This part encloses the motor and the 230 V electronics of a hoist on a lift arm. Distances are from the motor's axis and from the face of the cast frame that it closes against.

- The frame's outline is 210 mm wide and reaches 86 mm above and 182 mm below the axis. Its corners are cut off by about 33 mm above and 48 mm below.
- The motor, 70 mm square, reaches 211 mm out, with plugs up to 71 mm above the axis. The electronics fill 160 mm of width, to 135 mm below the axis and 95 mm out, with wiring to 140.
- Four pillars with M4 threads end 55 mm out, at 80 mm to each side and 61 above, and at 46 to each side and 167 below.
- A 60 mm fan blows up to 30 m³/h in from one side, centred 92 mm below the axis and 70 out, with its outer face 94 mm to the side. The air must leave on the opposite side.
- Fingers must not reach live parts. Dry hall; 80 a year. This part may have its own tooling.

A deep, closed shape with dozens of slots would take long to fold and weld, so this is where the tooling money goes. It is moulded in PC-ABS of grade V0, because mains parts lie inside. The wall is 3 mm, but thins to 1.8 mm round the nose's edge, so the grade must be rated V0 at 1.5 mm.

It starts with the frame's outline and narrows outward to a total depth of 230 mm. The taper follows the contents, wide round the electronics and slim round the motor, and also lets the part leave the mould.

The screws sit deep, at 55 mm. Open channels run from each seat to the nose, so a long key reaches them and the mould forms them without extra slides.

The slots lie in the side walls and need two slides. Six inlets of 50 x 5 mm face the fan: 1,470 mm², or 5.7 m/s at full flow. Opposite, 24 slots of 34 x 5 mm give 2.7 times that area, so the outlet does not choke the fan. At 5 mm wide they keep a 12 mm test finger out.

The model, in CadQuery:

```python
"""Motor cover."""

import math

import cadquery as cq

CASE_HALF, CASE_R, CASE_WALL = 105, 15, 3
MOTOR_COVER_ROWS = [(0, 105, 86, -182), (28, 104.5, 85.5, -181.5), (110, 98, 84, -170), (222, 62, 82, -156)]  # from the casting: half width, top, bottom
MOTOR_COVER_LENGTH = 230
MOTOR_COVER_SCREWS, MOTOR_COVER_CHANNELS = [(80, 61), (-80, 61), (46, -167), (-46, -167)], (45, 135, 270, 270)
VENT_ROWS, VENT_PITCH, VENT_COLUMNS, VENT_SIZE = 12, 13, (34, 76), (34, 5)
CARRIER_GAP = 32
BOARD_GAP = 55
AMPLIFIER_AT = (0, -92)
FAN_RISE = 38
INLET_SLOTS, INLET_PITCH, INLET_SIZE = 6, 9, (50, 5)
CLEAR = {3: 3.4, 4: 4.5, 5: 5.5, 6: 6.6, 8: 9, 10: 11, 12: 13.5, 16: 17.5, 20: 22}


def case_outline(z, half, top, low, inset=0):
    """The hoist's section: a tall octagon with rounded corners."""
    # an inset shortens the legs of the 45 degree corners too
    shorter = (2 - math.sqrt(2)) * inset
    shoulder, hip = 0.31 * half - shorter, 0.46 * half - shorter
    half, top, low = half - inset, top - inset, low + inset
    right = [(half - hip, low), (half, low + hip), (half, top - shoulder), (half - shoulder, top)]
    points = [*right, *((-x, y) for x, y in right[::-1])]
    octagon = cq.Wire.makePolygon([cq.Vector(x, y, z) for x, y in points], close=True)
    return octagon.fillet2D(CASE_R - inset, octagon.Vertices())


def motor_cover_body(inset, rim=0):
    """The cover's outside, or with an inset its room; it grows along +z from the casting."""
    _, *first = MOTOR_COVER_ROWS[0]
    _, *last = MOTOR_COVER_ROWS[-1]
    start = [case_outline(-rim, *first, inset)] if rim else []
    rows = [case_outline(*row, inset) for row in MOTOR_COVER_ROWS]
    if inset:
        nose = [case_outline(MOTOR_COVER_LENGTH - inset, *last, inset + 4)]
    else:
        nose = [case_outline(MOTOR_COVER_LENGTH - 3, *last, 3), case_outline(MOTOR_COVER_LENGTH, *last, 9)]
    return cq.Workplane(obj=cq.Solid.makeLoft(start + rows + nose, True))


def cut_screw_channels(body, width, z):
    """From each screw's seat to the nose, open to the outside."""
    for (x, y), angle in zip(MOTOR_COVER_SCREWS, MOTOR_COVER_CHANNELS):
        channel = (
            cq.Workplane("XY", origin=(x, y, z))
            .transformed(rotate=(0, 0, angle))
            .center(15, 0)
            .slot2D(30 + width, width)
            .extrude(MOTOR_COVER_LENGTH, taper=-1)
        )
        body = body.cut(channel)
    return body


def motor_cover_skin():
    screw_holes = (
        cq.Workplane("XY", origin=(0, 0, BOARD_GAP))
        .pushPoints(MOTOR_COVER_SCREWS)
        .circle(CLEAR[4] / 2)
        .extrude(CASE_WALL)
    )
    return cut_screw_channels(motor_cover_body(0), 10, BOARD_GAP + CASE_WALL).cut(screw_holes)


def motor_cover_room():
    return cut_screw_channels(motor_cover_body(CASE_WALL, rim=1), 10 + 2 * CASE_WALL, BOARD_GAP)


def motor_cover_vents(start=-CASE_HALF - 1):
    return (
        cq.Workplane("YZ", origin=(start, 0, 0))
        .pushPoints([(38 - VENT_PITCH * k, z) for k in range(VENT_ROWS) for z in VENT_COLUMNS])
        .slot2D(*VENT_SIZE, 75)
        .extrude(16 - CASE_HALF - start)
    )


INLET_AT = (AMPLIFIER_AT[1], CARRIER_GAP + FAN_RISE)


def motor_cover_inlets(start=CASE_HALF + 1):
    return (
        cq.Workplane("YZ", origin=(start, *INLET_AT))
        .rarray(INLET_PITCH, 1, INLET_SLOTS, 1)
        .slot2D(*INLET_SIZE, 90)
        .extrude(CASE_HALF - 16 - start)
    )


def make_motor_cover():
    """Its front, with the vents, is at -x."""
    return (
        motor_cover_skin()
        .cut(motor_cover_room())
        .cut(motor_cover_vents())
        .cut(motor_cover_inlets())
    )


result = make_motor_cover()
```
